This part carries everything in a bench-top robot tongue and holds it to the bench. Five are needed a year.

Datum: middle of the front edge, top face; x across, y rearward, in mm.

- Frame, standing from y = 5 to 108: M2.5 screws at (±10, 38) and (±10, 104).
- Circuit board, 78 x 58, centred on (−12, 140): M2.5 screws at x = −46.5 and 22.5, y = 115.5 and 164.5.
- Stop-button stand, 24 x 28, centred on (40.5, 157.5): M2.5 screws at (40.5, 153) and (40.5, 162).
- All these screws reach up to 5 mm below the top face.
- Bench: four feet, 10 mm across and 1.5 mm high, glued below at (±47, 6) and (±47, 166), leave room for the cable tie under the plate. Two M5 screws at (±41, 95), with 15 mm washers 1.5 mm thick, one over and one under each hole, so that the screws don't bend the plate.
- Moving leads come down near (51, 116) and need an anchorage for a 2.5 mm cable tie.
- Nose-down moment about the front edge: up to 0.35 N m.
- Splashes of water-based gel; bench room 120 x 200; the lighter the better.

Nearly everything attaches from above at scattered points, so a flat sheet with holes is enough. At five a year, laser-cut acrylic needs no tooling. It shrugs off wet gel and weighs less than half as much as aluminium.

The screws set the thickness: 5 mm gives them full thread, two diameters deep, and none stands out below. All ten M2.5 holes are tapped straight into the sheet, so there are no loose nuts.

Strength is no issue. At the bench holes 95 mm of width remains, and 350 N mm/(95 x 5²/6) is under 1 MPa.

The outline, 106 x 172 mm, just takes in the stop stand, which ends at x = 52.5 and y = 171.5. The bench holes are 5.5 mm for M5. A 5 mm hole at (46.5, 116) lets the cable tie loop round the plate's edge. The corners have a 1 mm radius.

The part in CadQuery (millimetres):

```python
"""Base plate. z counts up from the underside, so the brief's datum, in the top face, is at z = 5."""

import cadquery as cq

M25 = 2.5
BASE_W, BASE_T, BASE_R = 106, 5, 1
BASE_L = 172
BENCH_HOLE, BENCH_X, BENCH_Y = 5.5, 41, 95  # for two M5 screws into the bench
RELIEF_HOLE, RELIEF_X, RELIEF_Y = 5, 46.5, 116  # for the cable tie that holds the moving leads
RIB_YS = (38, 104)
FRAME_SCREW_X = 10
BOARD_W = 78
BOARD_L = 58
BOARD_X = -12
BOARD_Y = 140
BOARD_HOLE_IN = 4.5
STOP_X = 40.5
STOP_Y = 157.5
STAND_SCREW_Y = 4.5


def mirrored(*points):
    return [(side * x, y) for x, y in points for side in (-1, 1)]


BENCH_SCREWS = mirrored((BENCH_X, BENCH_Y))
FRAME_SCREWS = mirrored(*[(FRAME_SCREW_X, y) for y in RIB_YS])
BOARD_HOLES = mirrored(*[(BOARD_W / 2 - BOARD_HOLE_IN, side * (BOARD_L / 2 - BOARD_HOLE_IN)) for side in (-1, 1)])
BOARD_SCREWS = [(BOARD_X + x, BOARD_Y + y) for x, y in BOARD_HOLES]
STAND_HOLES = [(0, side * STAND_SCREW_Y) for side in (-1, 1)]
STAND_SCREWS = [(STOP_X + x, STOP_Y + y) for x, y in STAND_HOLES]
PLATE_SCREWS = FRAME_SCREWS + BOARD_SCREWS + STAND_SCREWS


plate = (
    cq.Workplane("XY")
    .box(BASE_W, BASE_L, BASE_T, centered=(True, False, False))
    .edges("|Z")
    .fillet(BASE_R)
    .faces(">Z")
    .workplane(origin=(0, 0, BASE_T))
    .pushPoints(BENCH_SCREWS)
    .hole(BENCH_HOLE)
    .pushPoints([(RELIEF_X, RELIEF_Y)])
    .hole(RELIEF_HOLE)
    .pushPoints(PLATE_SCREWS)
    .hole(M25)  # tapped
)

result = plate
```
